- Left of two front doors that guard moving drives in a clean-room machine; 300 a year.
- Datum: cabinet centre line, pillars' front plane, floor.
- Opening: to the pillar's edge 421 left, between heights 130 and 1,095. The door's face stands 30 in front of the plane.
- Two hinges: pins 423 left, 4.5 in front, at heights 250 and 980; knuckles 7.6 thick and 60 long. Their leaves lie inside the door's edge, at 421.
- Right door: starts 2 right of the centre line; its rear edge is 2 in front of the plane. It alone has a lock, opens first, and must hold this door shut.
- Magnetic stop: 60 left, height 662, its face 28.5 in front.
- Snap-in pull: opening 42 x 106, centred 134 left, height 930.
- A stay's slotted rail, fixed inside at height 692, stops the door at 95°.
- Loads: its own weight, and hands.

One lock has to secure two doors, and that decides the free edge. There the rear flange carries on into a lip that reaches 14 mm to the right, about 10 mm of it behind the right door. While that door is shut, this one cannot open. The lip also covers the 4 mm seam between them.

The door is a tray of 1.5 mm DC01, laser cut, bent and powder coated. It must be steel, since a magnet holds it. The face measures 420.5 x 965 mm. Flanges 28 mm deep on all four sides stiffen it and end 2 mm in front of the pillars.

The hinge flange has two notches, 62 mm long and 7.5 mm deep, because the knuckles stand in its plane. The leaves are welded to the flange's inside.

The door weighs about 5.8 kg, so each hinge sees a sideways pull of only 5.8 x 9.81 x 211 / 730 = 16 N.

CAD program (CadQuery, mm):

```python
"""Left door. Its face is y = 0."""

import cadquery as cq

DARK_HALF = 420
PROUD = 30
SKIRT = 130
HOOD_SEAM = 1097
SHEET, SEAM = 1.5, 2
PILLAR_IN = DARK_HALF + 1
DOOR_HALF, DOOR_Z = PILLAR_IN + SHEET, (SKIRT, HOOD_SEAM - SEAM)
HINGE_L = 60
DOOR_HINGES = (250, 980)  # z
PULL_CUT = (42, 106)
DOOR_PULL = (134, 930)  # x and z
DOOR_LAP = 14

edges, deep = (-SEAM, -DOOR_HALF), PROUD - SEAM
width, height = DOOR_HALF - SEAM, DOOR_Z[1] - DOOR_Z[0]
mid_x, mid_z = sum(edges) / 2, sum(DOOR_Z) / 2
bend = 2 * SHEET  # outside radius, with one thickness inside
relief = 2 * SHEET + 0.5


def flange(middle, out, length, high, t=SHEET):
    """An edge flange about the middle of an outer edge, with a relief at each end. It stands along y; out points off the sheet."""
    normal = cq.Vector(*out).cross(cq.Vector(0, 1, 0))
    return (
        cq.Workplane(cq.Plane(origin=middle, xDir=out, normal=normal))
        .moveTo(-3 * t, 0)
        .lineTo(-2 * t, 0)
        .tangentArcPoint((2 * t, 2 * t))
        .lineTo(0, high)
        .lineTo(-t, high)
        .lineTo(-t, 2 * t)
        .tangentArcPoint((-t, -t))
        .lineTo(-3 * t, t)
        .close()
        .extrude(length / 2 - relief, both=True)
    )


# the flat sheet ends where the bends begin
door = cq.Workplane("XY", origin=(mid_x, 0, mid_z)).box(
    width - 2 * bend, SHEET, height - 2 * bend, centered=(True, False, True)
)
for x, out in zip(edges, (1, -1)):
    door = door.union(flange((x, 0, mid_z), (out, 0, 0), height, deep))
for z, out in zip(DOOR_Z, (-1, 1)):
    door = door.union(flange((mid_x, 0, z), (0, 0, out), width, deep))

# the right door shuts over this lip
lip = (
    cq.Workplane("XY", origin=(0, 0, mid_z))
    .moveTo(-SEAM, deep - 1)
    .lineTo(-SEAM, PROUD - SHEET)
    .tangentArcPoint((SHEET, SHEET))
    .lineTo(DOOR_LAP - SEAM, PROUD)
    .lineTo(DOOR_LAP - SEAM, PROUD + SHEET)
    .lineTo(-SEAM + SHEET, PROUD + SHEET)
    .tangentArcPoint((-bend, -bend))
    .lineTo(-SEAM - SHEET, deep - 1)
    .close()
    .extrude((height - 4 * SHEET - 1) / 2, both=True)
)
door = door.union(lip)

hinge_notches = (
    cq.Workplane("YZ", origin=(-DOOR_HALF, 0, 0))
    .pushPoints([(deep - 7.5 / 2, z) for z in DOOR_HINGES])
    .rect(7.5, HINGE_L + 2)
    .extrude(2, both=True)
)
pull_cut = (
    cq.Workplane("XZ")
    .center(-DOOR_PULL[0], DOOR_PULL[1])
    .rect(*PULL_CUT)
    .extrude(-SHEET)
)

result = door.cut(hinge_notches).cut(pull_cut)
```
